Design one pinion that serves three drives of a sheet-handling machine. It sits on a gear unit's 32 mm shaft, with a 10 × 8 × 45 key. From the unit's flange, the shaft's shoulder is at 25 mm and its end at 79 mm, where a washer and M12 screw clamp the pinion. The teeth must lie between 50 and 80 mm from the flange. They mesh with a hardened module 3 rack, 29 mm wide, or with a module 3 gear of 30 teeth at 90 mm centre distance. The highest torque is 265 N m, in both directions, with many starts and some grit. Three go into each machine, so 180 a year.

A 90 mm centre distance with a 30-tooth, module 3 mate leaves 30 teeth for the pinion, on a 90 mm pitch circle. At 265 N m the teeth carry 265 / 0.045 = 5.9 kN. Over the rack's 29 mm that is about 190 MPa of root bending, so I choose 42CrMo4 with induction-hardened teeth, which also stand up to grit.

The toothed part is 30 mm wide. A 62 mm hub, 25 mm long, carries it out from the shaft's shoulder to where the teeth must be. The total of 55 mm gives the 45 mm key its full length and ends 1 mm beyond the shaft, so the washer clamps the pinion and not the shaft's end.

The blank is turned, hobbed and broached for the key. The bore is ground after hardening.

The part in build123d (millimetres):

```python
"""Drive pinion. z = 0 is the hub's end, on the shaft's shoulder 25 mm from the gear unit's flange; z points away from the flange."""

import math
from build123d import *

MODULE, TEETH, BACKLASH = 3, 30, 0.2
TOOTH_PITCH, PITCH_R = math.pi * MODULE, MODULE * TEETH / 2
HUB_D, HUB_L, FACE_W = 62, 25, 30
OUTPUT_D = 32
OUTPUT_KEY = (10, 8, 45)
OUTPUT_KEY_TOP = 19.3


def outline(*corners, plane=Plane.XY):
    with BuildSketch(plane) as sketch:
        with BuildLine():
            Polyline(*corners, close=True)
        make_face()
    return sketch.sketch


def spin(*profile, mode=Mode.ADD):
    """Revolves (radius, z) corners about z."""
    revolve(outline(*profile, plane=Plane.XZ), Axis.Z, mode=mode)


def slab(x0, x1, y0, y1, z0, z1, mode=Mode.ADD):
    with Locations(((x0 + x1) / 2, (y0 + y1) / 2, (z0 + z1) / 2)):
        Box(abs(x1 - x0), abs(y1 - y0), abs(z1 - z0), mode=mode)


def gear_blank(bore):
    """(radius, z) corners, hub first."""
    r, tip, top = bore / 2, PITCH_R + MODULE, HUB_L + FACE_W
    return (r + 0.5, 0), (HUB_D / 2, 0), (HUB_D / 2, HUB_L), (tip, HUB_L), (tip, top), (r + 0.5, top), (r, top - 0.5), (r, 0.5)


def tooth_gaps():
    """Involute gaps of 20 degrees; a tooth points along x."""
    pressure = math.radians(20)
    base, root = PITCH_R * math.cos(pressure), PITCH_R - 1.25 * MODULE
    involute = lambda a: math.tan(a) - a
    half = lambda r: (TOOTH_PITCH + BACKLASH) / 4 / PITCH_R - involute(pressure) + involute(math.acos(base / r))
    flank = [(r * math.cos(half(r)), r * math.sin(half(r))) for r in (base + 0.2, PITCH_R, PITCH_R + MODULE + 0.2)]
    other = [(x, -y) for x, y in flank]
    with BuildSketch() as gap:
        with BuildLine():
            ThreePointArc(*flank)
            Polyline(flank[2], (PITCH_R + 2 * MODULE, 0), other[2])
            ThreePointArc(*other[::-1])
            Polyline(other[0], (root + 0.4, -1.3), (root, -0.75), (root, 0.75), (root + 0.4, 1.3), flank[0])
        make_face()
    with BuildSketch(Plane.XY.offset(HUB_L)) as gaps:
        with PolarLocations(0, TEETH, 180 / TEETH):
            add(gap.sketch)
    return gaps.sketch


with BuildPart() as pinion:
    spin(*gear_blank(OUTPUT_D))
    extrude(tooth_gaps(), FACE_W, mode=Mode.SUBTRACT)
    slab(0, OUTPUT_KEY_TOP, -OUTPUT_KEY[0] / 2, OUTPUT_KEY[0] / 2, 0, HUB_L + FACE_W, Mode.SUBTRACT)

result = pinion.part
```
